A straight push rod takes thumb force down past a motor to throw off a pipette tip. Heights from its lower end, at rest.
- Bottom: stands on the floor of a collar, which it must also lift. The collar has a cross window from 2 to 3.15 mm for whatever does this.
- Lower guide: tapered bore, 3.5 to 3.25 mm, heights 6 to 16.5.
- Return spring: 3.6 mm inside, stands on height 16.5 and must be caught at 35. Force 3.5 to 6.2 N.
- Upper guide: fork 3.3 mm wide at 81.3 to 82.5.
- Top: pressed 9.5 mm deep into a plastic arm with a 2.98 mm bore that ends at 98.
- Travel 5.5 mm down. Worst push 45 N, up to 20 mm ahead of the axis; the tip answers 10.5 mm behind it.
- Must come apart for repair. 20,000 a year.

Bending decides here, not the 45 N of thrust. At the upper guide the 3 mm rod sees 45 × 20 / 2.65 = 340 MPa. Annealed 304 would bend, so I call for cold-drawn wire that yields at 500 MPa or more.

Such wire already has the right diameter. It is cut to 98 mm, pointed with 0.3 mm chamfers and knurled at the top, where it bites into the arm's bore.

Two grooves, 2.3 mm across and 0.65 mm wide, are turned for standard E-clips. The clip at 35 mm catches the spring; the one at 2.5 mm sits in the collar's window and lifts the collar. Both come off again for repair, and neither carries the push on the tip, since the rod's end stands on the collar's floor.

The lower groove is the weak section. If it took the tip's whole offset alone, it would see 45 × 10.5 / 1.19 = 400 MPa, still below yield.

CAD program (FreeCAD, mm):

```python
"""Ejector rod."""

import FreeCAD as App
import Part
from FreeCAD import Vector

ROD_D = 3
ROD_Z = 102
ROD_L = 98
CLIP_Z = 137
COLLAR_CLIP_Z = 104.5
CLIP_D = 2.3
CLIP_T = 0.6

rod = Part.makeCylinder(ROD_D / 2, ROD_L)
rod = rod.makeChamfer(0.3, [e for e in rod.Edges if isinstance(e.Curve, Part.Circle)])
for z in (COLLAR_CLIP_Z - ROD_Z, CLIP_Z - ROD_Z):
    base = Vector(0, 0, z - 0.05)
    groove = Part.makeCylinder(ROD_D, CLIP_T + 0.05, base)
    groove = groove.cut(Part.makeCylinder(CLIP_D / 2, CLIP_T + 0.05, base))
    rod = rod.cut(groove)

result = rod
Part.show(result)
```
